Please design the gear that drives the innermost shaft of a robot's wrist drive.

The shaft is 17 mm, ground. Measure from the shoulder at its tail, where it steps down to 15 mm for a bearing. A keyseat for a 5 × 25 parallel key is centred at 18 mm. A stack of spacer rings, 24 across, begins at 33 mm, and your gear must bear on it. The next large gear stands at 37 mm. The pinion on the motor has 44 teeth, module 2, 20°, at a centre distance of 132 mm, with teeth from 16 to 34 mm. The shaft turns at half the motor's speed.

Peak torque is 25 N m and reverses constantly, so any play on the shaft would show at the tool. The shaft's tail has an M8 thread in its end. It runs in grease. 300 a year.

Constant reversal rules out a sliding fit on a key, which would work loose. I bore the gear 0.02 mm under the shaft and press it on. By estimate that fit alone holds about 80 N m, three times the peak. The keyway and one M5 set screw are only a back-up.

Half speed from a 44-tooth pinion means 88 teeth, module 2. They run from 17 to 33 mm, within the pinion's width, and their front face bears on the spacers and stays 4 mm clear of the next gear.

A hub, 34 across, extends 15 mm toward the tail. It lengthens the press fit to 31 mm, covers the whole key, and gives the set screw its thread. It stops 2 mm short of the shoulder, so only the spacers fix the gear's place.

Material is 16MnCr5: turned, broached, hobbed, case-hardened, and ground in the bore after hardening, since the fit depends on it. Last, the wheel is lapped with its pinion, and the two stay a pair: the teeth are thinned by only 0.04 mm for backlash, and hardening can warp them by more.

The part in build123d (millimetres):

```python
"""J6 wheel. z runs along the shaft, away from its tail; the shoulder that the brief measures from is at z = 165."""

import math
from dataclasses import dataclass
from functools import cache
from build123d import *

PITCH = {3: 0.5, 4: 0.7, 5: 0.8, 6: 1, 8: 1.25, 10: 1.5, 12: 1.75, 16: 2, 20: 2.5}
CLINCH = {3: (4.2, 6.35, 1.5), 4: (5.4, 7.9, 2)}  # self-clinching nuts: hole, outside, height
LEAD_IN = 0.5


@dataclass
class Holes:
    """Like holes in a face whose z points out of the metal. kind: plain (through), tap, tap through, ream, ream through or clinch (for a pressed-in nut)."""
    face: Plane
    points: list
    d: float
    depth: float
    kind: str = "plain"
    sink: tuple = ()  # counterbore: diameter, depth
    fine: float = 0

    @property
    def pitch(self):
        return self.fine or PITCH[self.d]

    @property
    def finished(self):
        """How deep the tap or reamer goes."""
        return self.depth + {"tap through": 2 * (self.fine or PITCH.get(self.d, 0)) + 0.5, "ream": 1, "ream through": 2}.get(self.kind, 0)

    @property
    def drill(self):
        """The drill's diameter, and the depth of its full diameter."""
        if self.kind == "clinch":
            return CLINCH[self.d][0], self.depth + 0.5
        if "tap" in self.kind:
            return round(self.d - self.pitch + 0.01, 1), self.finished + 3 * self.pitch
        return (self.d - (0.2 if self.d <= 13 else 0.25), self.finished + 0.5) if "ream" in self.kind else (self.d, self.depth + 0.5)

    def places(self, lift=0):
        return [self.face.location * Pos(x, y, lift) for x, y in self.points]


@dataclass
class Motor:
    """An AC servo with brake and encoder: z = 0 is its flange face, and the shaft points to +z."""
    square: float
    flange: float
    body: float
    cap: tuple
    spigot: float
    circle: float
    bolt: int
    shaft: tuple
    key: tuple  # width, height above the axis, length
    sockets: tuple  # diameters of the power and the encoder socket

    @property
    def points(self):
        return circle(self.circle, 4, 45)


def polar(radius, degrees):
    return radius * math.cos(math.radians(degrees)), radius * math.sin(math.radians(degrees))


def circle(diameter, count, start=0):
    return [polar(diameter / 2, start + 360 * k / count) for k in range(count)]


def both(value):
    return -value, value


def under(z, x=0, y=0):
    return Plane((x, y, z), (1, 0, 0), (0, 0, -1))


def far(y, x=0, z=0):
    return Plane((x, y, z), (1, 0, 0), (0, 1, 0))


TURRET_MOTOR = Motor(180, 20, 280, (124, 50), 114.3, 200, 12, (35, 79), (10, 20.5, 50), (30, 22))
BEARING = {6002: (15, 32, 9), 6003: (17, 35, 10), 6007: (35, 62, 14), 6010: (50, 80, 16), 6807: (35, 47, 7), 6816: (80, 100, 10), 6903: (17, 30, 7)}
SLIDING, TIGHT = 0.02, 0.02  # play of a floating outer ring in its H7 bore; interference of a gear on its shaft, or of a pressed outer ring


def stepped(bore, *steps):
    """The section of a turned piece from its steps (diameter, from, to), with a lead-in at each end of bore and outside."""
    side = [(d / 2, z) for d, z0, z1 in steps for z in (z0, z1)]
    (r0, z0), (r1, z1), r, c = side[0], side[-1], bore / 2, LEAD_IN
    outside = [(r0 - c, z0), (r0, z0 + c), *side[1:-1], (r1, z1 - c), (r1 - c, z1)]
    return [(r, z0 + c), (r + c, z0), *outside, (r + c, z1), (r, z1 - c)] if bore else [(0, z0), *outside, (0, z1)]


J1_MODULE, J1_TEETH, J1_FACE = 2.5, (24, 110), (330, 355)
J1_MOTOR_Z = 560
J1_BEARING_Z = 383  # the pinion's own bearing, which leaves the motor's shaft a third of the tooth force
MOTOR_FACE = 145
NOSE_X = 335
SPUR_MODULE, PINION_TEETH, WHEEL_TEETH = 2, 44, 88
BACKLASH = 0.04
WHEEL_FACE = {6: (182, 198), 5: (202, 218), 4: (236, 252)}
TIGHT_SEAT = 34.98
SHAFT_D = 17
TUBE_D = 35
SMALL_KEY = (5, 12, 3, 2.3)
LARGE_KEY = (6, 20, 3.5, 2.8)


@dataclass
class Gear:
    """A spur gear: its turned blank, teeth over `face`, a keyway (width, reach from the axis, from, to), holes and an undercut in the bore (diameter, from, to)."""
    module: float
    teeth: int
    face: tuple
    blank: list
    keyway: tuple = ()
    holes: tuple = ()
    undercut: tuple = ()


def tip(teeth, module=SPUR_MODULE):
    return module * (teeth + 2)


def half_gap(module, pitch_r, radius, backlash):
    """Half the angle between two 20 degree involute teeth, at that radius."""
    base = pitch_r * math.cos(math.radians(20))
    roll = lambda q: math.sqrt(max(q / base, 1) ** 2 - 1) - math.acos(min(base / q, 1))
    return math.degrees((math.pi * module / 2 + backlash) / (2 * pitch_r) + roll(radius) - roll(pitch_r))


def set_screw_hole(hub, bore, z):
    return Holes(far(hub / 2, 0, z), [(0, 0)], 5, (hub - bore) / 2, "tap through")


def motor_pinion(axis):
    z0, z1 = WHEEL_FACE[axis][0] - 1 - MOTOR_FACE, WHEEL_FACE[axis][1] + 1 - MOTOR_FACE
    return Gear(SPUR_MODULE, PINION_TEETH, (z0, z1), stepped(19, (36, 6, z0), (tip(PINION_TEETH), z0, z1)), (6, 12.3, 6, z1), (set_screw_hole(36, 19, 22),))


J4_HUB_END, J4_WHEEL_SCREWS, J4_WHEEL_SEAT = NOSE_X - 35, circle(66, 6), BEARING[6807][1] + SLIDING
TRAIN_TEETH, TRAIN_FACE = 30, (88, 102)
J1_PINION_FACE = (J1_MOTOR_Z - J1_FACE[1] - 2, J1_MOTOR_Z - J1_FACE[0] + 1)
J1_PINION_SEAT, J1_PINION_WEB = (J1_MOTOR_Z - J1_BEARING_Z - BEARING[6010][2], J1_MOTOR_Z - J1_BEARING_Z), (TURRET_MOTOR.shaft[1], 98)  # a screw clamps the web on the shaft's end
J1_KEYWAY, J1_RELIEF = (17, 69), 43.5  # the keyway is 1.5 bores long, and runs out into an undercut above the web that takes the tool's end and its chips
GEARS = {**{f"J{axis} pinion": motor_pinion(axis) for axis in (4, 5, 6)},
         "J1 pinion": Gear(J1_MODULE, J1_TEETH[0], J1_PINION_FACE,
                           [(0, J1_PINION_WEB[0]), (17.5, J1_PINION_WEB[0]), (17.5, J1_KEYWAY[0] + LEAD_IN), (17.5 + LEAD_IN, J1_KEYWAY[0]),
                            *stepped(25, (49, J1_KEYWAY[0], J1_PINION_SEAT[0] - 2), (BEARING[6010][0], *J1_PINION_SEAT), (53.5, J1_PINION_SEAT[1], J1_PINION_FACE[0]),
                                     (tip(J1_TEETH[0], J1_MODULE), *J1_PINION_FACE))[2:], (12.5, J1_PINION_WEB[1]), (0, J1_PINION_WEB[1])],
                           (10, 20.8, J1_KEYWAY[0], J1_KEYWAY[1] + 2), (Holes(under(J1_PINION_WEB[0]), [(0, 0)], 9, J1_PINION_WEB[1] - J1_PINION_WEB[0]),),
                           (J1_RELIEF, J1_KEYWAY[1], J1_PINION_WEB[0])),
         "J4 wheel": Gear(SPUR_MODULE, WHEEL_TEETH, WHEEL_FACE[4],
                          [(22, 244), (J4_WHEEL_SEAT / 2, 244), (J4_WHEEL_SEAT / 2, 236.5), (24, 236),
                           *stepped(44, (tip(WHEEL_TEETH), *WHEEL_FACE[4]), (80, 252, J4_HUB_END), (49.92, J4_HUB_END, J4_HUB_END + 3))[2:]],
                          holes=(Holes(under(236), J4_WHEEL_SCREWS, 6.6, J4_HUB_END - 236, sink=(11, 7)),)),
         "J5 wheel": Gear(SPUR_MODULE, WHEEL_TEETH, WHEEL_FACE[5], stepped(TUBE_D - TIGHT, (tip(WHEEL_TEETH), *WHEEL_FACE[5]), (52, 218, 234), (38.6, 234, WHEEL_FACE[4][0])),
                          (6, TUBE_D / 2 + LARGE_KEY[3], 202, WHEEL_FACE[4][0]), (set_screw_hole(52, TUBE_D, 226),)),
         "J6 wheel": Gear(SPUR_MODULE, WHEEL_TEETH, WHEEL_FACE[6], stepped(SHAFT_D - TIGHT, (34, 167, 182), (tip(WHEEL_TEETH), *WHEEL_FACE[6])),
                          (5, SHAFT_D / 2 + SMALL_KEY[3], 167, 198), (set_screw_hole(34, SHAFT_D, 173),)),
         "Wrist spur gear": Gear(SPUR_MODULE, TRAIN_TEETH, TRAIN_FACE, stepped(SHAFT_D - TIGHT, (tip(TRAIN_TEETH), *TRAIN_FACE)), (5, SHAFT_D / 2 + SMALL_KEY[3], *TRAIN_FACE)),
         "Idler gear": Gear(SPUR_MODULE, TRAIN_TEETH, TRAIN_FACE, [*stepped(31, (tip(TRAIN_TEETH), *TRAIN_FACE))[:-2], (18, 102), (TIGHT_SEAT / 2, 101.5), (TIGHT_SEAT / 2, 90), (15.5, 90)])}
CUT = Mode.SUBTRACT


def outline(points):
    """A sketch through corners (x, y) or (x, y, radius)."""
    sketch = Face(Wire.make_polygon([p[:2] for p in points]))
    for radius in sorted({p[2] for p in points if len(p) > 2}):
        corners = sketch.vertices()
        sketch = sketch.fillet_2d(radius, [min(corners, key=lambda v: math.dist((v.X, v.Y), p[:2])) for p in points if p[2:] == (radius,)])
    return sketch


def oblong(x0, x1, y0, y1, radius=0):
    return outline([(x, y, radius) if radius else (x, y) for x, y in ((x0, y0), (x1, y0), (x1, y1), (x0, y1))])


def rounds(d, points=((0, 0),)):
    with BuildSketch() as sketch:
        with Locations(*points):
            Circle(d / 2)
    return sketch.sketch


def pad(sketch, z0, z1, face=Plane.XY, mode=Mode.ADD, taper=0, edge=(0, 0)):
    """Extrudes a sketch from z0 to z1 above a face. edge: the radii of the edges at z0 and at z1."""
    if not any(edge) and not taper:
        extrude(face.offset(z0) * sketch, z1 - z0, dir=face.z_dir, mode=mode)
        return
    with BuildPart() as block:
        extrude(Plane.XY.offset(z0) * sketch, z1 - z0, dir=(0, 0, 1), taper=taper)
        for z, radius in zip((z0, z1), edge):
            if radius:
                fillet(block.edges().filter_by_position(Axis.Z, z - 0.01, z + 0.01), radius)
    add(block.part.moved(face.location), mode=mode)


def turned(section, face=Plane.XY, mode=Mode.ADD):
    """Revolves a section of (radius, z) about a face's z."""
    revolve(face.location * (Plane.XZ * outline(section)), Axis(face.origin, face.z_dir), mode=mode)


def drill(patterns):
    tools = []
    for holes in patterns:
        d, depth = holes.drill
        steps = [holes.sink] if holes.sink else []
        steps += [(holes.d, holes.finished), (d, depth)] if "tap" in holes.kind else [(max(d, holes.d), depth)]
        side = [(size / 2, -z) for (size, end), start in zip(steps, [-1] + [s[1] for s in steps]) for z in (start, end)]
        tool = Solid.revolve(Plane.XZ * outline([(0, 1), *side, (0, -depth - 0.3 * d)]), 360, Axis.Z)
        tools += [tool.moved(place) for place in holes.places()]
    if tools:
        add(tools, mode=CUT)


def keyway(width, reach, z0, z1):
    pad(oblong(0, reach, *both(width / 2)), z0, z1, mode=CUT)


@cache
def involute(module, teeth, past=0):
    """The outline of a 20 degree spur gear, with a gap at +x; its flanks may run past the tips."""
    r, step = module * teeth / 2, 360 / teeth
    root = r - 1.25 * module
    gap = lambda q: half_gap(module, r, q, BACKLASH)
    foot = root + 0.4 * module
    flank = [(root, gap(foot) - math.degrees(0.35 * module / root)), (root + 0.12 * module, gap(foot) - math.degrees(0.11 * module / root)),
             *((q, gap(q)) for q in (foot, r, r + module + past))]
    rising, falling = [polar(q, a) for q, a in flank], [polar(q, step - a) for q, a in flank]
    with BuildLine() as tooth:
        for side in (rising, falling):
            ThreePointArc(*side[:3])
            ThreePointArc(*side[2:])
        Line(rising[-1], falling[-1])
        Line(falling[0], polar(root, step + flank[0][1]))
    return Face(Wire([edge.rotate(Axis.Z, k * step) for k in range(teeth) for edge in tooth.edges()]))


gear = GEARS["J6 wheel"]

gaps = Face(Wire.make_circle(tip(gear.teeth, gear.module) / 2 + 1), [involute(gear.module, gear.teeth, 0.2).outer_wire()])
with BuildPart() as wheel:
    turned(gear.blank)
    if gear.keyway:
        keyway(*gear.keyway)
    if gear.undercut:
        pad(rounds(gear.undercut[0]), *gear.undercut[1:], mode=CUT)
    drill(gear.holes)
    pad(gaps, *gear.face, mode=CUT)

result = wheel.part
```
